Two of a quadcopter's four rotors turn clockwise, seen from above. Design their propeller.

- Diameter: the 7-inch class, 180 mm at most. The body's side is 93 mm from the axis.
- Thrust: 22 N upward at 21,500 rpm, with 0.27 N m at the shaft.
- It sits on a flat face 11.5 mm across. Round that face the motor's bell, 33.2 mm across, slopes down to 3.7 mm below it at the rim. The shaft above that face is plain and 4.98 mm thick for 5 mm, then M5 up to 14.5 mm.
- A flanged M5 nut, 11.8 mm across and 7.1 mm high, clamps it.
- Hirers hit branches and walls, so blades should bend before they shatter.
- 6,000 a year with new aircraft, and many more as spares, so the piece price matters.

At these numbers a mould pays, and polycarbonate is tough enough to bend in a knock. I choose three blades, 177.8 mm across, which pass the body with 4 mm to spare. The pitch of 88.9 mm is a first choice that the thrust stand must confirm.

Spin loads the root most. A blade of about 2.1 g with its centre at 38 mm pulls with 0.0021 x 0.038 x 2,251² = 404 N. The root has some 30 mm², so that is 13 MPa; with bending I estimate about 20 MPa, still to be tested. The sections are stacked on one radial line so that the pull doesn't bend the blade. The blades thin from 5 mm at the hub to 1 mm at the tip.

The hub is 7 mm high, which leaves 7.5 mm of thread for the nut. At 13.6 mm across, its flat top still carries the whole flange. The bore is reamed to 5.03 mm for a close fit. The hub's side has 0.6° of draft.

CAD program (FreeCAD, mm):

```python
"""CW propeller."""

import math
import FreeCAD as App
import Part
from FreeCAD import Vector

EDGE = 0.3                          # lead-in chamfers
PROP_D, PROP_PITCH, BLADES = 177.8, 88.9, 3
HUB_D, HUB_H, HUB_BORE, HUB_BEVEL, DRAFT = 13.6, 7, 5.03, 0.7, 0.6      # the bore is reamed
BLADE_LAND = 0.55                   # the edges are blunt
BLADE = [(3, 4, -4, 0.6, 5.2), (6.6, 5.3, -5.3, 0.55, 5), (7.8, 5.4, -5.4, 0.6, 3.9), (9.5, 5.9, -5.7, 0.1, 3.4), (12.5, 6.8, -6.3, -0.6, 3), (17, 7.9, -7.2, -1.3, 2.7),
         (23, 8.6, -8.1, -1.6, 2.5), (30, 8.7, -8.6, -1.3, 2.3), (38, 8.3, -8.5, -0.3, 2), (46, 7.7, -8.1, 0.6, 1.75), (54, 7, -7.5, 1.4, 1.6), (62, 6.3, -6.8, 2, 1.45),
         (70, 5.5, -6.1, 2.5, 1.35), (77, 4.7, -5.5, 2.9, 1.25), (82, 4, -5.1, 3.1, 1.15), (86, 2.6, -4.9, 3.4, 1.1), (PROP_D / 2 - 0.15, -2.1, -4.7, 3.6, 1)]
BLADE_RISE = {3: 0.2, 6.6: 0.6, 7.8: 1.9, 9.5: 3.5, 12.5: 5.4, 17: 7.1, 23: 8, 30: 7.8}      # near the hub a blade is flatter than its pitch
BLADE_HOLLOW = 0.025                # of the chord


def section(points):
    """Half a section (radius, height), to revolve about Z."""
    return Part.Face(Part.makePolygon([Vector(r, 0, z) for r, z in points + points[:1]]))


def blade_point(row, share, lift=0.0):
    """On a blade's face, that share of the chord behind the leading edge. The sections curve round the axis, but for the two flat ends."""
    radius, lead, trail, height, _ = row
    rise = BLADE_RISE.get(radius, (lead - trail) * PROP_PITCH / (2 * math.pi * radius))
    across, hollow = lead + (trail - lead) * share, 4 * BLADE_HOLLOW * (lead - trail) * share * (1 - share)
    along = radius if row in (BLADE[0], BLADE[-1]) else math.sqrt(radius ** 2 - across ** 2)
    return Vector(along, across, height + rise * (1 - share) + hollow + lift)


def spline(points, parameters):
    curve = Part.BSplineCurve()
    curve.interpolate(Points=points, Parameters=parameters)
    return curve.toShape()


def blade_section(row):
    """An aerofoil with a slightly hollow face; its back is highest a third behind the leading edge."""
    stops = [0.0, 0.15, 0.35, 0.65, 1.0]
    face = [blade_point(row, share) for share in stops]
    back = [blade_point(row, share, BLADE_LAND + (row[-1] - BLADE_LAND) * full) for share, full in zip(stops, (0.25, 0.82, 1, 0.7, 0))]
    return Part.Wire([spline(face, stops), Part.makeLine(face[-1], back[-1]),
                      spline(back, stops), Part.makeLine(back[0], face[0])])


def propeller_blank():
    """Hub and blades, without the bore."""
    top = HUB_D / 2 - (HUB_H - HUB_BEVEL - EDGE) * math.tan(math.radians(DRAFT))
    blade = Part.makeLoft([blade_section(row) for row in BLADE], True, False, False, 8)
    blade = blade.cut(Part.makeCylinder(HUB_D / 2 - HUB_BEVEL, 4 * HUB_H, Vector(0, 0, -2 * HUB_H)))
    hub = section([(0, 0), (HUB_D / 2 - EDGE, 0), (HUB_D / 2, EDGE), (top, HUB_H - HUB_BEVEL), (top - HUB_BEVEL, HUB_H), (0, HUB_H)])
    hub = hub.revolve(Vector(0, 0, 0), Vector(0, 0, 1), 360)
    blades = [blade.rotated(Vector(0, 0, 0), Vector(0, 0, 1), i * 360 / BLADES) for i in range(BLADES)]
    return hub.fuse(blades).removeSplitter()


def make_ccw_propeller():
    bore = Part.makeCylinder(HUB_BORE / 2, HUB_H + 2, Vector(0, 0, -1))
    countersink = Part.makeCone(HUB_BORE / 2 + EDGE, 0, HUB_BORE / 2 + EDGE)
    return propeller_blank().cut(bore).cut(countersink)


other = make_ccw_propeller()
propeller = other.mirror(Vector(0, 0, 0), Vector(0, 1, 0))

result = propeller
Part.show(result)
```
